- One of a pair of plates that carry the pivots of a vehicle's front and rear suspension legs.
- Datum: midway between the two pivots, on the mounting face. Pivots at x ±26, y 0.
- Each pivot has a sealed ball bearing, 40 mm outside and 12 mm wide, lying 2 to 14 mm out from the mounting face.
- The plate screws to two slotted bars, 40 mm wide with M8 nuts. Their centrelines start at x ±48, y 72 and rise outward at 32 degrees.
- The opposite plate's mounting face is 40 mm behind; the pair must be tied together near the pivots.
- Worst load: 4.9 kN vertically, shared by the two bearings and the same way at both.
- Soil, water and shocks. 100 a year.

The bearings need 14 mm of depth, the rest of the plate far less. So it starts as thick 6061-T6 plate, laser-cut, and is milled down to 6 mm everywhere except a rounded boss round both pivots. Both seats are bored in the same set-up, which keeps them parallel. They measure 39.98 mm for a press fit, and a 2 mm lip with a 35 mm bore stops the outer rings.

Two arms, 38 mm wide, follow the bars. Each has three M8 holes, at 24, 48 and 72 mm from the start of the bar's centreline, for class 10.9 screws tightened to 12 kN. The bars slope: if they carry by pull alone, each takes 4.9 / (2 × sin 32°) = 4.6 kN. At a friction of 0.15 the three screws hold 3 × 12 × 0.15 = 5.4 kN, which leaves 17% in reserve. Two screws at 8 kN would hold only 2.4 kN, and the plate could slip in its 9 mm holes under the worst load. A third screw or the higher preload alone would give 3.6 kN, still 1 kN short, so the joint needs both.

Two windows of 27 x 32 mm take out 27 g and leave 34 mm of web. That carries 4,900 / (34 × 6) = 24 MPa. The bearings sit 5 mm off the web's middle, which adds 120 MPa if the ties give no help; the alloy yields at about 276. Two 5.5 mm holes between the pivots take the tie screws.

CAD program (FreeCAD, mm):

```python
"""Pivot plate."""

import math
import FreeCAD as App
import Part
from FreeCAD import Vector

Z = Vector(0, 0, 1)
BOTH = (-1, 1)


def sin(angle):
    return math.sin(math.radians(angle))


def cos(angle):
    return math.cos(math.radians(angle))


def turn(point, angle):
    return (point[0] * cos(angle) - point[1] * sin(angle), point[0] * sin(angle) + point[1] * cos(angle))


CLEAR = {3: 3.4, 4: 4.5, 5: 5.5, 6: 6.6, 8: 9, 10: 11}
PLATE = 6
LEAD_IN = 0.5
PIVOT_V, BOSS_R, BOSS_T = 26, 27, 14
NECK, CROTCH = 44, 84
WINDOW, WINDOW_AT = (27, 32), (18.5, 52)
STRUT_FROM = (48, 72)
STRUT_ANGLE = 32
ARM_W = 19
PIVOT_ARM = 92
PIVOT_BOLTS = (24, 48, 72)  # along the bar, whose slot nuts are 22 long; class 10.9, tightened to 12 kN
BEARING = (17, 40, 12)  # 6203-2RS
SEAT_SHOULDER = 35
BEARING_SEAT = BEARING[1] - 0.02  # N7
TIES = [(0, -18), (0, 18)]


def on_strut(along, off=0):
    a, b = turn((along, off), STRUT_ANGLE)
    return (STRUT_FROM[0] + a, STRUT_FROM[1] + b)


def rods(d, starts, way, length):
    return [Part.makeCylinder(d / 2, length, Vector(*p), way) for p in starts]


def seat(d, starts, way, depth):
    """A bore with a lead-in chamfer."""
    lead_ins = [Part.makeCone(d / 2 + LEAD_IN, d / 2, LEAD_IN, Vector(*p), way) for p in starts]
    return rods(d, starts, way, depth) + lead_ins


def outline(*corners):
    """A face through the corners; a third number rounds that corner."""
    points = [Vector(c[0], c[1], 0) for c in corners]
    bends = []
    for i, corner in enumerate(corners):
        p = points[i]
        if len(corner) == 2:
            bends.append((p, None, p))
            continue
        r = corner[2]
        a = (points[i - 1] - p).normalize()
        b = (points[(i + 1) % len(points)] - p).normalize()
        half = a.getAngle(b) / 2
        reach = r / math.tan(half)
        middle = p + (a + b).normalize() * (r / math.sin(half) - r)
        bends.append((p + a * reach, middle, p + b * reach))
    edges = []
    for i, (start, middle, end) in enumerate(bends):
        edges.append(Part.LineSegment(bends[i - 1][2], start).toShape())
        if middle is not None:
            edges.append(Part.Arc(start, middle, end).toShape())
    return Part.Face(Part.Wire(edges))


def mirrored(*corners):
    return [*corners, *[(-c[0], *c[1:]) for c in corners[::-1]]]


def slab(face, limits):
    return face.translated(Z * limits[0]).extrude(Z * (limits[1] - limits[0]))


def at_z(points, z):
    return [(x, y, z) for x, y in points]


def strut_edge(off, v=None, w=None):
    """Where an edge of the strut's arm crosses a given v or w."""
    start = on_strut(0, off)
    return on_strut((v - start[0]) / cos(STRUT_ANGLE) if w is None else (w - start[1]) / sin(STRUT_ANGLE), off)


PIVOT_HOLES = [(k * on_strut(t)[0], on_strut(t)[1]) for k in BOTH for t in PIVOT_BOLTS]
PIVOTS = [(k * PIVOT_V, 0) for k in BOTH]


def boss_outline():
    v, r = PIVOT_V, BOSS_R
    return Part.Face(Part.Wire([
        Part.LineSegment(Vector(-v, -r, 0), Vector(v, -r, 0)).toShape(),
        Part.Arc(Vector(v, -r, 0), Vector(v + r, 0, 0), Vector(v, r, 0)).toShape(),
        Part.LineSegment(Vector(v, r, 0), Vector(-v, r, 0)).toShape(),
        Part.Arc(Vector(-v, r, 0), Vector(-v - r, 0, 0), Vector(-v, -r, 0)).toShape(),
    ]))


def pivot_outline():
    return outline(*mirrored(
        (NECK, 0),
        (*strut_edge(-ARM_W, v=NECK), 12),
        (*on_strut(PIVOT_ARM, -ARM_W), 3),
        (*on_strut(PIVOT_ARM, ARM_W), 3),
        (*strut_edge(ARM_W, w=CROTCH), 14),
    ))


def pivot_windows():
    return [outline(*[(k * WINDOW_AT[0] + i * WINDOW[0] / 2, WINDOW_AT[1] + j * WINDOW[1] / 2, 6) for i, j in ((-1, -1), (1, -1), (1, 1), (-1, 1))]) for k in BOTH]


def make_pivot_plate():
    plate = slab(pivot_outline(), (0, PLATE)).fuse(slab(boss_outline(), (0, PLATE))).removeSplitter()
    # upright edges where the neck meets the boss
    neck = []
    for e in plate.Edges:
        c = e.CenterOfMass
        if abs(abs(c.x) - NECK) < 0.01 and 0 < c.y < BOSS_R and abs(c.z - PLATE / 2) < 0.01:
            neck.append(e)
    plate = plate.makeFillet(9, neck)
    plate = plate.fuse(slab(boss_outline(), (PLATE, BOSS_T))).removeSplitter()

    cuts = [slab(window, (0, PLATE)) for window in pivot_windows()]
    cuts += seat(BEARING_SEAT, at_z(PIVOTS, BOSS_T), -Z, BEARING[2])
    cuts += rods(SEAT_SHOULDER, at_z(PIVOTS, 0), Z, BOSS_T)
    cuts += rods(CLEAR[8], at_z(PIVOT_HOLES, 0), Z, PLATE)
    cuts += rods(CLEAR[5], at_z(TIES, 0), Z, BOSS_T)
    for tool in cuts:
        plate = plate.cut(tool)
    return plate.removeSplitter()


result = make_pivot_plate()
Part.show(result)
```
